Job: join a tyre, two bearings and a chain sprocket into one driven wheel that turns on a fixed axle.

Positions are along the axle from the tread's middle, outward positive.

- Tyre: solid rubber, bore 100 mm, width 40 mm, centred, moulded onto the hub.
- Bearings: 42 mm outside, 12 mm wide, at -30 to -18 and -2 to 10. Their outer rings turn with the wheel.
- Sprocket: 5.3 mm thick, bore 44 mm, four M5 screws on a 56 mm circle; its outer face lies at -30.
- The unit's side plate stands at -46.
- Load up to 1 kN on one wheel; torque up to 25 N m.
- Oily, dusty floors; 960 a year.

Tyre, bearings and sprocket must run true to one axis, so the hub is one turned piece of C45, with rim and bearing bore cut in one chucking.

The bore is 41.98 mm, a press fit, since the outer rings turn under the load and would creep if loose. A shoulder with a 36 mm opening stops the inner bearing at -30. A retaining ring in a groove at 10 holds the outer one. The tread's middle lies between the two bearings' middles, at -24 and 4, so the wheel's load doesn't overhang them.

A boss of 66 mm carries the sprocket's seat and its threads. A spigot of 43.96 mm centres the sprocket, so the screws only drive it: 25 N m at 28 mm is 890 N, or 220 N for each of the four.

The part in CadQuery (millimetres):

```python
"""Wheel hub."""

import cadquery as cq

PLATE = 8
TRACK = 260
WHEEL_W = 40
HUB_D = 100
BEARING_D = 42
BEARING_W = 12
SPACER_L = 16
CHEEK_X = 76
BEARING_X = (CHEEK_X + PLATE + SPACER_L, CHEEK_X + PLATE + 2 * SPACER_L + BEARING_W)
STACK_X = BEARING_X[1] + BEARING_W
HUB_BOSS, HUB_SPIGOT, HUB_BOLTS, HUB_BORE = 66, 44, 56, BEARING_D - 0.02
RUNNING = 0.04

CLIP_42 = (44.5, 1.85)
HUB_SEAT, HUB_CLIP, HUB_FACE = BEARING_X[0] - TRACK / 2, STACK_X - TRACK / 2, WHEEL_W / 2
HUB_OUTSIDE = [(HUB_SPIGOT / 2 - 0.5, HUB_SEAT - 5), ((HUB_SPIGOT - RUNNING) / 2, HUB_SEAT - 4.5), ((HUB_SPIGOT - RUNNING) / 2, HUB_SEAT), (HUB_BOSS / 2, HUB_SEAT),
               (HUB_BOSS / 2, -HUB_FACE), (HUB_D / 2, -HUB_FACE), (HUB_D / 2, HUB_FACE)]
HUB_INSIDE = [(43, HUB_FACE), (39, HUB_FACE - 4), (BEARING_D / 2 + 0.5, HUB_FACE - 4), (HUB_BORE / 2, HUB_FACE - 4.5), (HUB_BORE / 2, HUB_SEAT), (18, HUB_SEAT), (18, HUB_SEAT - 5)]

hub = (
    cq.Workplane("XZ")
    .polyline(HUB_OUTSIDE + HUB_INSIDE)
    .close()
    .revolve(360, (0, 0, 0), (0, 1, 0))  # bore N7 for the turning outer rings
)
clip_groove = cq.Workplane("XY").workplane(offset=HUB_CLIP).circle(CLIP_42[0] / 2).extrude(CLIP_42[1])
bolt_holes = (
    cq.Workplane("XY")
    .workplane(offset=HUB_SEAT)
    .polarArray(HUB_BOLTS / 2, 0, 360, 4)
    .circle(5 / 2)
    .extrude(12)
)

result = hub.cut(clip_groove).cut(bolt_holes)
```
